This link lies under the jack of a pluggable module and turns the handle's swing into the lift of a latch. In mm: x rearward from the head's back, y from mid-plane, z from the head's underside.

- Channel in the base: 6.8 wide, z 0.6…1.5; behind x −2.8 it is 5.7 wide. Each wall has a tooth at x −12.6…−12.25 with recesses 0.55 deep on both sides.
- Peg in the channel: x −2.9…−2.2, 3.2 wide.
- Base floor: top z 3.55, beyond y ±2.85.
- Host's cage: starts at x 3.45, under z 2.7.
- Handle's grip: recess x −16.5…−14.8, 5.5 wide, z 0…0.8, with a 2.9 slot rearward; back face x −13.85. It pulls with up to 16 N, rises off after 4, and later pushes home. If the link is home first, the grip must press past it.
- Latch rocker: nose 3.2 wide, underside z 2.7 at x 2.9, sloping down 35° ahead of x 2.3 to z 1.5 at x 0.6; from there to its tip at x −1.9 it lies level when lifted.

It must stay where it's left. 300,000 a year.

Sliding, snapping and flexing in one piece points to acetal, injection moulded.

At the front a tee, 5.0 mm wide, sits in the grip's recess on a neck 2.4 wide and 0.7 thick. The neck dips 0.7 mm toward the grip, so a pull draws the tee up into the recess. It is also flexible enough to duck when the grip closes over it, helped by a sloped front edge on the tee.

Two arms run forward beside the neck, tapering from 1.6 to 0.9 mm. Each has a 0.55 mm barb with a 50° face that snaps behind the base's tooth and holds the slider shut. Their tips stand 0.1 mm behind the grip, which pushes the slider home by them.

At the rear a round-topped shoe, 1 mm thick, lifts the rocker's nose. It stands between two cheeks with skids on the base's floor, so the rocker's load does not tip it. Root and shoe meet the peg at either end, which gives 4.7 mm of travel: 4.6 forward of the place drawn and 0.1 behind it. Shoe and cheeks end at x 3.4, so in the host they meet the cage after 0.05 of that 0.1; the slider is shut there all the same.

The part in CadQuery (millimetres):

```python
"""Slider."""

from math import radians, tan
import cadquery as cq

UNDER = 2.7
PLAY = 0.1
GRIP_X0 = -16.5
GRIP_X1 = -13.85
FLOOR_Z = 3.55
ROCKER_W = 3.2
SLIDER_Z, SLIDER_T, SLIDER_W, ROOT_X, ROOT_W = 0.7, 0.7, 5.5, (-4.5, -3), 6.6
PULL_X, LASH, TEE_W, TEE_T, TEE_NOSE, TEE_RAMP, NECK_W, NECK_RISE = -14.8, 0.25, 5, 0.7, 0.25, 0.55, 2.4, (-13, -7.8)
SHOE_X, SHOE_D, YOKE_X, SKID_X, SKID_Y, SKID_T = 2.9, 1, (2.15, 3.4), 6, 3.55, 1
ARM_W, BARB, BARB_ANGLE, DETENT_X = (1.6, 0.9), 0.55, 50, -12.3  # the detent holds 6 N, and 3 N at 70 C


def block(x0, x1, y0, y1, z0, z1):
    """A box by its faces."""
    return cq.Workplane("XY", origin=(x0, y0, z0)).box(x1 - x0, y1 - y0, z1 - z0, centered=False)


def side(y):
    """The x-z plane at y; it extrudes toward -y."""
    return cq.Workplane("XZ", origin=(0, y, 0))


top, gap, edge, tip, brow = SLIDER_Z + SLIDER_T, ROCKER_W / 2 + 0.15, ROOT_W / 2, GRIP_X1 + PLAY, GRIP_X0 + TEE_RAMP
crest, skid = DETENT_X + BARB / tan(radians(BARB_ANGLE)), (FLOOR_Z + 0.03, FLOOR_Z + SKID_T)

# Root, the detent arm on whose tip the grip pushes, and the fork round peg and rocker
root = block(*ROOT_X, 0, edge, SLIDER_Z, top)
arm = (
    cq.Workplane("XY", origin=(0, 0, SLIDER_Z))
    .polyline([(tip, edge - ARM_W[1]), (ROOT_X[0], edge - ARM_W[0]), (ROOT_X[0], edge), (crest + 1.1, edge),
               (crest + 0.15, edge + BARB), (crest, edge + BARB), (DETENT_X, edge), (tip, edge)])
    .close()
    .extrude(SLIDER_T)
)
fork = block(ROOT_X[1], YOKE_X[1], gap, SLIDER_W / 2, SLIDER_Z, top)

# The neck dips under the grip, so that a pull draws the tee up into its recess; the grip rises off the tee once the latch is lifted
tee = (
    side(TEE_W / 2)
    .polyline([(GRIP_X0, 0), (PULL_X - LASH, 0), (PULL_X - LASH, TEE_T - 0.2), (PULL_X - LASH - 0.2, TEE_T),
               (brow, TEE_T), (GRIP_X0, TEE_NOSE)])
    .close()
    .extrude(TEE_W / 2)
)
neck = (
    side(NECK_W / 2)
    .polyline([(brow, 0), (NECK_RISE[0], 0), (NECK_RISE[1], SLIDER_Z), (ROOT_X[0], SLIDER_Z), (ROOT_X[0], top),
               (NECK_RISE[1], top), (NECK_RISE[0], TEE_T), (brow, TEE_T)])
    .close()
    .extrude(NECK_W / 2)
)

# Yoke: the shoe stands between two cheeks, whose skids ride on the base's floor
cheek = (
    side(SLIDER_W / 2)
    .polyline([(YOKE_X[0], top), (YOKE_X[1], top), (YOKE_X[1], UNDER), (SKID_X, skid[0]), (SKID_X, skid[1]),
               (YOKE_X[0], skid[1])])
    .close()
    .extrude(SLIDER_W / 2 - gap)
)
runner = block(YOKE_X[0], SKID_X, gap, SKID_Y, *skid)
shoe = (
    side(gap)
    .moveTo(SHOE_X - SHOE_D / 2, SLIDER_Z)
    .lineTo(SHOE_X + SHOE_D / 2, SLIDER_Z)
    .lineTo(SHOE_X + SHOE_D / 2, UNDER - SHOE_D / 2)
    .threePointArc((SHOE_X, UNDER), (SHOE_X - SHOE_D / 2, UNDER - SHOE_D / 2))
    .close()
    .extrude(gap)
)

slider = root.union(arm).union(fork).union(neck).union(tee).union(cheek).union(runner).union(shoe)
result = slider.mirror("XZ", union=True)
```
